Job: back up the front bumper of an indoor delivery robot, so that a collision ends in the chassis and not in a plastic cover. Design for 900 N straight back, 35 mm below the floor plate's underside.

Datum: the plate's underside, on the robot's centreline, at a row of holes running across. In that row the plate has M6 threads at ±24 mm, and 5.5 mm clearance holes at ±68 and ±88 mm, whose M5 screws come from below and also hold two brackets on top of the plate. The plate is 8 mm thick, and its front edge lies 28 mm ahead of the row. The cover's three ribs, at -50, 0 and +50 mm, end 30.8 mm ahead of the row and span 10 to 44 mm below the plate; they should find something solid just behind them. Caster plates begin 112 mm to each side. Stay within 50 mm below the plate for ground clearance. Floors get mopped. Yearly need: 2,000.

The force arrives below the plate, so the part is an angle: a foot under the plate and a leg hanging in front of it. One bend in 4 mm mild steel makes it. It is laser cut and zinc plated against mop water.

The leg's front lies 30.5 mm ahead of the hole row, 0.3 mm behind the cover's ribs, so the cover hardly moves before steel takes over. The leg reaches 46 mm down and so backs the ribs over their whole height. The length of 192 mm takes in all six screws and ends 16 mm short of each caster plate.

The weakest section is the foot along the hole row, where 157 mm of width is left. The stress there is 900 × 33 / (157 × 4² / 6) = 71 MPa, about a third of the steel's 235 MPa yield. The two M6 screws hold the beam by itself; once the brackets are on, their four M5 screws clamp it too.

The model, in build123d:

```python
"""Bumper beam. An angle under the floor plate, which takes a knock on the bumper.

The front is toward -y, and z is the height over the floor. The plate's underside lies at z = 70, the hole row at y = -208.
"""

import math
from build123d import *

SIDES = (1, -1)
CLEAR = {3: 3.4, 4: 4.5, 5: 5.5, 6: 6.6, 8: 9}  # clearance holes
BEAM = (192, 4, -238.5, 24, -198)  # behind the bumper: length, thickness, front, lower edge, foot's rear edge
BEAM_SCREW_X = 24
FLOOR_Z = 70
ANGLE_X, ANGLE_Y = 78, -222
ANGLE_FOOT = (20, 14)  # of the brackets on top of the plate: holes apart, and how far they lie behind the bracket's front


def both(places):
    """Places on the left, then the same on the right."""
    return [(side * x, *rest) for side in SIDES for x, *rest in places]


def oblong(width, height, radius=0, at=(0, 0)):
    return [(at[0] + u * width / 2, at[1] + v * height / 2, radius) for u, v in ((-1, -1), (1, -1), (1, 1), (-1, 1))]


def contour(corners, inset=0.0, on=Plane.XY):
    """A closed outline through (u, v, radius) corners, drawn in by inset, on a plane."""
    points = [Vector(u, v) for u, v, _ in corners]
    hand = math.copysign(1, sum(a.cross(b).Z for a, b in zip(points, points[1:] + points[:1])))
    runs = []
    for k, (here, (_, _, radius)) in enumerate(zip(points, corners)):
        come, go = (here - points[k - 1]).normalized(), (points[(k + 1) % len(points)] - here).normalized()
        turn = math.atan2(come.cross(go).Z, come.dot(go))
        here = here + Vector(-(come + go).Y, (come + go).X) * (hand * inset / (1 + math.cos(turn)))
        if radius:
            radius = max(radius - inset * hand * math.copysign(1, turn), 0.4)
            reach = radius * abs(math.tan(turn / 2))
            runs.append([here - come * reach, here + (go - come).normalized() * (radius / math.cos(turn / 2) - radius), here + go * reach])
        else:
            runs.append([here])
    runs, edges = [[on.from_local_coords(p) for p in run] for run in runs], []
    for run, after in zip(runs, runs[1:] + runs[:1]):
        edges += [Edge.make_three_point_arc(*run)] if len(run) == 3 else []
        edges.append(Edge.make_line(run[-1], after[0]))
    return Wire(edges)


def profile(corners, inset=0.0, mode=Mode.ADD):
    """Draws an outline in the open sketch."""
    add(Face(contour(corners, inset)), mode=mode)


def holes(places, d):
    """Cuts round holes in the open sketch."""
    with Locations(*[tuple(place) for place in places]):
        Circle(d / 2, mode=Mode.SUBTRACT)


def fold(on, width, thickness, angle=90, radius=None):
    """The bend that leaves a sheet at the x axis of a plane on its underside, and the plane on which the flange goes on along y."""
    radius = radius or thickness
    pivot = Axis(on.from_local_coords((0, 0, radius + thickness if angle > 0 else -radius)), on.x_dir * math.copysign(1, angle))
    section = Face(contour(oblong(width, thickness, 0, (0, thickness / 2)), on=Plane(on.origin, on.x_dir, -on.y_dir)))
    origin = pivot.position + (on.origin - pivot.position).rotate(Axis((0, 0, 0), pivot.direction), abs(angle))
    return Solid.revolve(section, abs(angle), pivot), Plane(origin, on.x_dir, on.z_dir.rotate(Axis((0, 0, 0), on.x_dir), angle))


X = Vector(1, 0, 0)
Z = Vector(0, 0, 1)
ANGLE_HOLES = both([(ANGLE_X + side * ANGLE_FOOT[0] / 2, ANGLE_Y + ANGLE_FOOT[1]) for side in SIDES])
BEAM_HOLES = both([(BEAM_SCREW_X, ANGLE_Y + ANGLE_FOOT[1])])


def flange(width, height, radius):
    return [(-width / 2, 0, 0), (width / 2, 0, 0), (width / 2, height, radius), (-width / 2, height, radius)]


length, t, front, low, rear = BEAM
foot = Plane(origin=(0, front + 2 * t, FLOOR_Z), x_dir=X, z_dir=-Z)
bend, leg = fold(foot, length, t)
with BuildPart() as beam:
    with BuildSketch(Plane(origin=foot.origin, x_dir=-X, z_dir=-Z)):
        profile(flange(length, rear - foot.origin.Y, 5))
        holes([(x, y - foot.origin.Y) for x, y in BEAM_HOLES], CLEAR[6])
        holes([(x, y - foot.origin.Y) for x, y in ANGLE_HOLES], CLEAR[5])
    extrude(amount=t)
    add(bend)
    with BuildSketch(leg):
        profile(flange(length, leg.origin.Z - low, 5))
    extrude(amount=t)

result = beam.part
```
